A toothed belt runs outside the wall of a mulching head, and needs a guard against wood and fingers. You design the band that goes round its edge; a flat cover and a flat end plate, cut to suit, will be welded to it.

Datum: the rotor's axis at the wall's outer face. The motor's axis is 343.5 mm away and moves 6 mm either way along the line between them. Over the belt the rotor's pulley is 157 mm across; the motor's has 131 mm flanges. Both end 72 mm out from the wall. The rotor's bearing lid, 182 mm across, sits inside the guard as well.

At the rotor's end a rib on the wall leaves 103 mm from the axis, to the sides and beyond. The guard comes off for belt changes: one M10 bolt holds its cover on a post that stands 78 mm out from the wall, 140 mm from the rotor's axis toward the motor's. 60 a year.

The bearing lid, not the belt, sets the width: its radius is 91 mm. With 96 mm inside the band there are 5 mm round the lid and 17 mm round the rotor's belt. The outside is 98 mm from the centre line, inside the rib's 103 mm.

The band is as deep as the post is tall, 78 mm, which clears the pulleys' ends by 6 mm. It is one strip of 2 mm DC01, rolled to a half circle round the motor's axis, with two straight legs that run 97 mm past the rotor's. The open end takes the flat end plate there, 6 mm beyond the lid. When the motor moves its 6 mm outward, its flanges still have more than 20 mm.

A single strip has no seam at the curve, and rolling needs no tool of its own. The welded guard is light enough to lift off by hand, and is powder coated.

The part in build123d (millimetres):

```python
"""Case wrap. x runs from the rotor's axis to the motor's; y = 0 is the middle of the depth, and the wall's outer face is y = 39."""

import math
from build123d import *

MOTOR_AT = (-137, 315)
BELT_CENTRES = math.hypot(*MOTOR_AT)
CASE_R = 98
CASE_DEPTH = 78
CASE_T = 2


def sin(degrees):
    return math.sin(math.radians(degrees))


def tan(degrees):
    return math.tan(math.radians(degrees))


def line_through(corners, closed=False, bevel=False):
    """Straights through the corners; a corner's third number is its radius, or its chamfer."""
    points, runs = [Vector(c[0], c[1]) for c in corners], []
    for k, (corner, p) in enumerate(zip(corners, points)):
        if len(corner) < 3 or not corner[2]:
            runs.append((p, None, p))
            continue
        back, on = (points[k - 1] - p).normalized(), (points[(k + 1) % len(points)] - p).normalized()
        half = back.get_angle(on) / 2
        reach = corner[2] if bevel else corner[2] / tan(half)
        a, b, crown = p + back * reach, p + on * reach, p + (back + on).normalized() * (corner[2] / sin(half) - corner[2])
        runs.append((a, Edge.make_line(a, b) if bevel else Edge.make_three_point_arc(a, crown, b), b))
    edges = []
    for (_, turn, end), after in zip(runs, runs[1:] + [runs[0] if closed else None]):
        edges += [turn] if turn else []
        if after and (after[0] - end).length > 1e-6:
            edges.append(Edge.make_line(end, after[0]))
    return Wire(edges)


def outline(*corners, bevel=False):
    face = Face(line_through(corners, True, bevel))
    return face if face.normal_at().Z > 0 else -face


CASE_END = 97

with BuildPart() as band:
    with BuildSketch(Plane.XZ):
        for r, mode in ((CASE_R, Mode.ADD), (CASE_R - CASE_T, Mode.SUBTRACT)):
            add(outline((-CASE_END, -r), (BELT_CENTRES + r, -r, r), (BELT_CENTRES + r, r, r), (-CASE_END, r)), mode=mode)
    extrude(amount=CASE_DEPTH / 2, both=True)

result = band.part
```
